We need 800,000 a year of this toy puppy's leg, four to a toy. One shape has to serve every corner, turned half round for the other side. Datum: the pivot's axis, x outward, z up, with x = 0 on the roller's mid-plane.

The torso offers a 9.6 mm bore from x = -5.5 to -1.6, split along its axis and eased by 0.2 mm at both ends, with room 11.9 mm across and 2 mm deep behind it. A bought 8 × 1 mm rubber ring at x = -4.1 gives the friction and needs 20 percent squeeze. The torso's flank ends at x = -1.6.

A roller, a 13.6 mm ball cut flat at both ends to 11.6 wide, with a 4.8 mm bore, turns 27 mm below the pivot. A separate cover closes the inner side from the knee down. It brings a 2 mm peg at z = -16.4 and a 2 × 12 screw along the roller's axis, which enters your part at x = -2.2.

A child may pull the paw sideways with 67 N or twist the leg with 0.45 N m.

Since the leg is alike fore and aft, half a turn makes a left one a right one. It is injection moulded in ABS, with two slides to form the pivot pin behind its flange.

The pin is 9.4 mm across, with a ring groove down to 8 mm: in the 9.6 bore that leaves 0.8 for the 1 mm cord. An 11.4 mm flange keeps the leg in the torso. The pin is cored to 4.8 mm against sink marks. At the groove the pull gives 67 × 27 / 44 mm³ = 41 MPa, close to ABS's yield, so both ends are filleted by 0.4 and a first moulding must be pull-tested.

Below the pivot's hub the leg is hollow, with 1.3 mm walls in the paw. The waist above the knee is slimmest, so its wall is 2.4 mm there and a 1.8 mm spine crosses the hollow. The spine also holds the socket for the cover's peg. A 4.2 mm post carries the roller and takes the screw.

The part in CadQuery (millimetres):

```python
"""Leg."""

import math
import cadquery as cq

DRAFT, LEAD_IN = 0.5, 0.3
PILOT_D = 1.6
WELL_OUT = 6.3
RING_BORE = 8
CORD = 1
GROOVE_W = 1.25
LEG_SQUEEZE = 0.2
PIN_PLAY = 0.2
END_PLAY = 0.12
PIN_D, FLANGE_D, FLANGE_T, PIN_CORE, PIN_CORE_END, ROOT_R = RING_BORE + 2 * CORD * (1 - LEG_SQUEEZE) - PIN_PLAY, 11.4, 1.7, 4.8, 4.4, 0.4
LEG = 27
TRACK = 31.6
LEG_WALL, THIGH_FACE, SOLE_Z, SEAM_TOP, SEAM_SLOPE = 1.3, -1.5, -30.2, -13, 30
THIGH = [(0, 6.5), (2.8, 6), (5, 4.2), (6.4, 0.6), (6.8, -3.8), (6.3, -7.6), (5, -10.3)]
KNEE = [(0, -10.6), (3.2, -10.9), (4.7, -11.8), (5.8, -13.3), (6.3, -15.3), (6.1, -17.2), (5.6, -18.5)]
PAW = [KNEE[-1], (7.6, -20.7), (9.1, -23.8), (9.6, -27), (9.3, SOLE_Z)]
LEG_ROOM = [(5.4, -3.3), (4.5, -7.4), (2.9, -9.8), (2.3, -11.8), (2.8, -13.8), (3.9, -15.8), (4, -17.4), (3.8, -19)]
SPINE_T = 1.8
SPINE_END = -19.7
PEG_Z = -16.4
PEG_D = 2
ROLLER_D, ROLLER_W, ROLLER_PLAY = 13.6, 11.6, 0.25
AXLE_D = 4.2
AXLE_JOINT = -2.2
BEARING_X = 10.3
RING_X = 11.7
PIN_END = BEARING_X - END_PLAY - TRACK / 2
X, Y, Z = cq.Vector(1, 0, 0), cq.Vector(0, 1, 0), cq.Vector(0, 0, 1)


def tan(angle):
    return math.tan(math.radians(angle))


def post(at, way, d, length, draft=DRAFT):
    """A round boss or core pin, d across at its free end, that thickens along way."""
    return cq.Workplane(obj=cq.Solid.makeCone(d / 2, d / 2 + length * tan(draft), length, cq.Vector(at), way))


def spigot(at, way, d, length, lead=LEAD_IN):
    """A post whose free end is chamfered."""
    tip = cq.Workplane(obj=cq.Solid.makeCone(d / 2 - lead, d / 2, lead, cq.Vector(at), way))
    return tip.union(post(cq.Vector(at) + way * lead, way, d, length - lead))


def pilot(at, way, depth):
    """The cored hole in which a screw forms its thread."""
    return post(at, way, PILOT_D + 0.05, depth, -DRAFT)


def rib(at, way, along, length, depth, t):
    """A rib or pad, length by t at its free face, that thickens along way."""
    more = depth * tan(DRAFT)
    return cq.Workplane(cq.Plane(at, along, along.cross(way))).wedge(
        length, depth, t, -more, -more, length + more, t + more, centered=(True, False, True)
    )


def inset(points, wall):
    """An outline of (radius, height), running downward, moved inward by wall."""
    moved = []
    for k, (r, z) in enumerate(points):
        (r0, z0), (r1, z1) = points[max(k - 1, 0)], points[min(k + 1, len(points) - 1)]
        run = math.hypot(r1 - r0, z1 - z0)
        moved.append((r + wall * (z1 - z0) / run, z - wall * (r1 - r0) / run) if r else (0, z - wall))
    return moved


def below_sole(wall):
    """What lies under the drafted sole, or under the floor at wall above it."""
    floor = SOLE_Z + 0.02 + wall
    slope = tan(2 * DRAFT)
    return (
        cq.Workplane("XZ")
        .polyline([(-1, floor - slope), (12, floor + 12 * slope), (12, -40), (-1, -40)])
        .close()
        .extrude(12, both=True)
    )


def limb(wall=0.0):
    """The outer half of a leg with its thigh; with wall, the room in it."""
    upper, knee, paw = inset(THIGH, wall), inset(KNEE, wall), inset(PAW, wall)
    knee[-1] = paw[0] = (KNEE[-1][0] - wall * 1.1, KNEE[-1][1] - wall * 0.3)
    paw[-1] = (paw[-1][0], SOLE_Z)
    end_tangent = (upper[-1][0] - upper[-2][0], upper[-1][1] - upper[-2][1])
    return (
        cq.Workplane("YZ")
        .moveTo(*upper[0])
        .spline(upper[1:], tangents=[(1, 0), end_tangent], includeCurrent=True)
        .lineTo(*knee[2])
        .spline(knee[3:], includeCurrent=True)
        .spline(paw[1:], includeCurrent=True)
        .lineTo(0, SOLE_Z)
        .close()
        .revolve(180, (0, 0), (0, -1))
        .cut(below_sole(wall))
    )


def leg_room():
    """The hollow of the outer half, open toward the flank and the cover."""
    paw = inset(PAW, LEG_WALL)
    return (
        cq.Workplane("YZ")
        .moveTo(0, LEG_ROOM[0][1])
        .lineTo(*LEG_ROOM[0])
        .spline(LEG_ROOM[1:], includeCurrent=True)
        .spline(paw[1:-1] + [(paw[-1][0], SOLE_Z)], includeCurrent=True)
        .lineTo(0, SOLE_Z)
        .close()
        .revolve(180, (0, 0), (0, -1))
        .cut(below_sole(LEG_WALL))
    )


def inward(half):
    """The flat face of an outer half, carried on to the thigh's inner face."""
    return cq.Workplane(obj=cq.Solid.extrudeLinear(half.faces("<X").val(), X * THIGH_FACE))


def over_knee():
    """The leg's share of what lies inward of its seam: the whole thigh, down to the step."""
    drop = THIGH_FACE * tan(SEAM_SLOPE)
    return (
        cq.Workplane("XZ")
        .polyline([(THIGH_FACE, 10), (THIGH_FACE, SEAM_TOP - drop), (-THIGH_FACE, SEAM_TOP + drop), (-THIGH_FACE, 10)])
        .close()
        .extrude(10, both=True)
    )


def pivot_pin():
    """A leg's pin with its filleted root, the groove that locates its ring, and a flange that is chamfered for the ring."""
    r, ring, end = PIN_D / 2, RING_X - TRACK / 2, PIN_END - FLANGE_T
    return (
        cq.Workplane("XY")
        .moveTo(0, 0)
        .lineTo(0, r + 1)
        .lineTo(THIGH_FACE, r + 1)
        .lineTo(THIGH_FACE, r + ROOT_R)
        .tangentArcPoint((-ROOT_R, -ROOT_R))
        .lineTo(ring + GROOVE_W / 2, r)
        .lineTo(ring + GROOVE_W / 2, RING_BORE / 2 + ROOT_R)
        .tangentArcPoint((-ROOT_R, -ROOT_R))
        .lineTo(ring - GROOVE_W / 2 + ROOT_R, RING_BORE / 2)
        .tangentArcPoint((-ROOT_R, ROOT_R))
        .lineTo(ring - GROOVE_W / 2, r)
        .lineTo(PIN_END + ROOT_R, r)
        .tangentArcPoint((-ROOT_R, ROOT_R))
        .lineTo(PIN_END, FLANGE_D / 2)
        .lineTo(end + 2 * LEAD_IN, FLANGE_D / 2)
        .lineTo(end, FLANGE_D / 2 - 2 * LEAD_IN)
        .lineTo(end, 0)
        .close()
        .revolve(360, (0, 0), (1, 0))
    )


def roller_room():
    """The opening in the sole, about the roller's centre."""
    return (
        cq.Workplane("XY", origin=(0, 0, SOLE_Z + LEG - 1))
        .circle((ROLLER_D + 0.2) / 2)
        .extrude(LEG_WALL + 1.4)
        .intersect(cq.Workplane("XY").box(ROLLER_W + 2 * ROLLER_PLAY, 20, 20))
    )


# the hollow leaves a hub, the spine with the socket for the cover's peg, and the roller's thrust ribs
room = leg_room()
room = room.union(inward(room)).cut(post((THIGH_FACE, 0, 0), X, FLANGE_D + 0.3, 9))
for along in (Y, Z):
    room = room.cut(rib((ROLLER_W / 2 + ROLLER_PLAY, 0, -LEG), X, along, WELL_OUT, 4, 0.9))

# the outer half, and the thigh on to its flat inner face, which lies against the flank
leg = limb()
leg = leg.union(inward(leg).intersect(over_knee())).cut(room)
spine = rib((THIGH_FACE, 0, (SPINE_END - PIN_D / 2) / 2), X, Z, -SPINE_END - PIN_D / 2, 9, SPINE_T).union(
    post((THIGH_FACE, 0, PEG_Z), X, PEG_D + 2.2, 8)
)
spine_room = limb(LEG_WALL / 2).union(
    cq.Workplane("XY", origin=(-2.5, -3, SPINE_END - 0.5)).box(3, 6, 17, centered=False)
)
leg = leg.union(spine.intersect(spine_room))
leg = leg.union(pivot_pin())
leg = leg.cut(spigot((PIN_CORE_END, 0, 0), -X, PIN_CORE - 0.1, 13, 0.8))

# the roller's opening and the longer part of its axle
leg = leg.cut(roller_room().translate((0, 0, -LEG)))
leg = leg.union(spigot((AXLE_JOINT, 0, -LEG), X, AXLE_D, PAW[3][0] - LEG_WALL / 2 - AXLE_JOINT))
leg = leg.cut(pilot((AXLE_JOINT, 0, -LEG), X, PAW[3][0] - LEG_WALL - AXLE_JOINT))
leg = leg.cut(post((THIGH_FACE, 0, PEG_Z), X, PEG_D + 0.2, 6, -DRAFT))

result = leg
```
